Between cleanings, 24 m of floating cable, 12 mm thick, hangs in about 17 turns on the front of a caddy. This part holds the coil, which weighs 25 N, and must keep it from sliding off when the caddy is tilted or bumped over a kerb. It is fixed to the flat front of a plastic block, 212 mm wide and 40 mm high, whose front edges are bevelled by 3 mm. This face leans 7° forward, toward the coil, while the caddy stands. M6 bolts come through that face from behind, 84 mm each side of its middle and 6 mm above its mid-height. Midway between them a moulding stub, up to 5 mm across, may stand out of the face. The coil comes off the front by hand, wet, and the part stands outdoors. Build 12,000 a year.

A coil this wide wants a broad seat, so the hanger is a tray-like frame: 209 mm wide at the wall, narrower in front, and reaching out about 174 mm. Its top rises gently for 98 mm, room for eight turns side by side, then climbs another 26 mm, measured along the wall, to a lip. The wall's lean leaves 18 mm of that while the caddy stands, one and a half cables, on a slope of 34°. To be wheeled, the caddy is tipped back, and from 7° on the lip stands at least its full 26 mm above the seat's front end, more than two cables. That holds the coil, yet a hand can lift the turns over it.

Polypropylene suits wet outdoor use, but only in a grade stabilised against sunlight; the plain one turns brittle. Even with the 25 N at 100 mm the load is only 2.5 N m, so a 3.4 mm shell, open below and stiffened by three short cross ribs in each side, is ample. The open side drains and lets the core out.

Behind each bolt hole a pocket takes a lock nut from below and keeps it from turning, since the bolts are driven from the far side. A third hole, 6.6 mm, clears the stub in the middle.

The model, in build123d:

```python
"""Cable hanger. x counts outward from the wall, y from its middle and z up along it; the wall's mid-height is at z = 820."""

import math
from build123d import *

CLEAR_6 = 6.6
CADDY_WALL = 3.4
HANGER_Z, HANGER_Y, HANGER_BOLTS = (802, 840), 106, [(-84, 826), (84, 826)]
HANGER_HOLES = [*HANGER_BOLTS, (0, HANGER_BOLTS[0][1])]  # the middle one clears the moulding stub


def plane(axis, at):
    """The sketch plane across an axis; its coordinates are the other two in alphabetical order."""
    return {"x": Plane.YZ.offset(at), "y": Plane.XZ.offset(-at), "z": Plane.XY.offset(at)}[axis]


def outline(corners):
    """A flat face through corners (u, v), rounded where a radius follows."""
    with BuildSketch() as sketch:
        Polygon(*[c[:2] for c in corners], align=None)
        for u, v, r in (c for c in corners if len(c) > 2 and c[2] > 0):
            fillet(sketch.vertices().sort_by_distance((u, v, 0))[0], r)
    return sketch.face()


def rect(u0, u1, v0, v1, r=0):
    return [(u0, v0, r), (u1, v0, r), (u1, v1, r), (u0, v1, r)]


def both_sides(corners):
    """Corners at u >= 0, followed by their mirror images."""
    return [*corners, *[(-c[0], *c[1:]) for c in corners[::-1] if c[0]]]


def inset(corners, by):
    """Anticlockwise corners with every side moved inward."""
    moved = []
    for a, b, c in zip(corners[-1:] + corners[:-1], corners, corners[1:] + corners[:1]):
        p, q = (Vector(f[1] - t[1], t[0] - f[0]).normalized() for f, t in ((a, b), (b, c)))
        shift = (p + q) * (by / (1 + p.dot(q)))
        radius = max(b[2] - math.copysign(1, p.cross(q).Z) * by, 0.5) if len(b) > 2 and b[2] else 0
        moved.append((b[0] + shift.X, b[1] + shift.Y, radius))
    return moved


def slope(length, angle):
    return abs(length) * math.tan(math.radians(angle))


def prism(axis, a, b, shape):
    """Corners, or a face, extruded along an axis from a to b."""
    face = shape if isinstance(shape, Face) else outline(shape)
    return Solid.extrude(plane(axis, a) * face, plane(axis, b).origin - plane(axis, a).origin)


def taper(axis, *levels):
    """A ruled loft through levels (place on the axis, corners or a face)."""
    faces = [plane(axis, at) * (shape if isinstance(shape, Face) else outline(shape)) for at, shape in levels]
    return Solid.make_loft([f.outer_wire() for f in faces], ruled=True)


def pad(axis, a, b, corners, draft=1.0):
    """A drafted extrusion that has its full size at a and narrows toward b."""
    return taper(axis, (a, corners), (b, inset(corners, math.copysign(slope(b - a, abs(draft)), draft))))


def rod(a, b, d, end=None):
    """A cylinder, or a cone that ends at another diameter, from point to point."""
    way = Vector(b) - Vector(a)
    base = Plane(a, z_dir=way)
    return Solid.make_cone(d / 2, end / 2, way.length, base) if end and end != d else Solid.make_cylinder(d / 2, way.length, base)


def peg(axis, a, b, spot, d, draft=0.0):
    """A boss or hole along an axis, of diameter d at a; with draft it narrows toward b."""
    return rod(*(plane(axis, at).from_local_coords(spot) for at in (a, b)), d, d - 2 * slope(b - a, draft))


def nut_pocket(x, y, z, top):
    """A sleeve inside a wall, open below: an M6 lock nut is pushed up to its rib and can't turn"""
    mouth = rect(x - 2, x + 10.5, y - 5.2, y + 5.2)
    with BuildPart() as pocket:
        add(pad("z", z - 7, top, inset(mouth, -1.7), -0.55))
        add(pad("z", z - 7, top, mouth, 0.55), mode=Mode.SUBTRACT)
        add(pad("z", z + 5.9, top, rect(x - 3, x + 11.5, y - 0.7, y + 0.7), -0.55))
    return pocket.solid()


def hanger_form(depth=0.0):
    """The frame on which the coil hangs; with depth, the room in it, open below."""
    low, high = HANGER_Z
    side = inset([(0, low - 40), (192, low - 40), (160, high + 42, 5), (122, high + 37, 8), (98, high + 16, 10), (0, high)], depth)
    if depth:
        side[0] = (side[0][0] - 0.9, *side[0][1:])
    plan = [(-10, -HANGER_Y - 1), (182, -88, 20), (182, 88, 20), (-10, HANGER_Y + 1)]
    window = [(32, -72, 10), (130, -58, 12), (130, 58, 12), (32, 72, 10)]
    with BuildPart() as hanger:
        add(prism("y", -150, 150, side))
        add(pad("z", low - 20, high + 60, inset(plan, depth), 4), mode=Mode.INTERSECT)
        add(pad("z", low - 30, high + 60, inset(window, -depth), -2), mode=Mode.SUBTRACT)
    return hanger.part


def under_hanger(lift=0.0):
    low = HANGER_Z[0] + lift
    with BuildPart() as under:
        add(prism("y", -200, 200, [(-80, low - 120), (300, low - 120), (300, low + 50), (0, low), (-80, low)]))
        add(prism("x", 150, 300, both_sides([(76, low + 20), (64, low + 40)])))
    return under.solid()


with BuildPart() as ribs:
    for x in (50, 85, 120):
        add(prism("y", -120, 120, [(x - 0.7, HANGER_Z[0] + 24), (x + 0.7, HANGER_Z[0] + 24), (x + 1.3, 900), (x - 1.3, 900)]))
    add([nut_pocket(CADDY_WALL, y, z, HANGER_Z[1] + 2) for y, z in HANGER_BOLTS])
with BuildPart() as room:
    add(hanger_form(CADDY_WALL))
    add(ribs.part, mode=Mode.SUBTRACT)
with BuildPart() as hanger:
    add(hanger_form())
    add([room.part, under_hanger()], mode=Mode.SUBTRACT)
    add([peg("x", -1, 6, spot, CLEAR_6) for spot in HANGER_HOLES], mode=Mode.SUBTRACT)

result = hanger.part
```
